M6 bolts pass sideways through a hollow steel crossbar in a shelving unit, and this piece keeps them from crushing it. The crossbar is 15 mm thick with 1.5 mm walls. The piece goes in through a hole in the outer wall, cut to suit it, and stops against the inside of the far wall. It is welded to the outer wall, where it must end flush under a 12 mm washer. Neighbouring bolts are 15 mm apart. Each clamps with about 4,000 N, and needs a little sideways freedom so that the unit can be squared up. Sixteen are used in each unit, or 48,000 a year.

The length follows from the crossbar: 15 mm less the far wall of 1.5 mm gives 13.5 mm, from the inside of that wall to flush with the outer face.

A 6.6 mm bore leaves the M6 bolt 0.3 mm all round for squaring up. With a 1.2 mm wall the outside is 9 mm, so the 12 mm washer covers the end completely and neighbouring sleeves stay 6 mm apart. The ring has 29.4 mm² of steel, and 4,000 N puts 136 MPa on it, below the 235 MPa yield of E235.

At 48,000 a year the piece should need no machining. It is sawn from small tube and tumbled to remove the burrs, which would otherwise keep it from seating on the far wall. It is powder-coated with the crossbar after welding.

CAD program (CadQuery, mm):

```python
"""Sleeve."""

import cadquery as cq

DEEP_TUBE = (15, 30, 1.5)
BOLT_HOLE = 6.6
SLEEVE_D = 9
SLEEVE_L, SLEEVE_WALL = DEEP_TUBE[0] - DEEP_TUBE[2], (SLEEVE_D - BOLT_HOLE) / 2
diameter = SLEEVE_D
wall = SLEEVE_WALL
start = -SLEEVE_L
end = 0

result = (
    cq.Workplane("XY")
    .workplane(offset=start)
    .circle(diameter / 2)
    .circle(diameter / 2 - wall)
    .extrude(end - start)
)
```
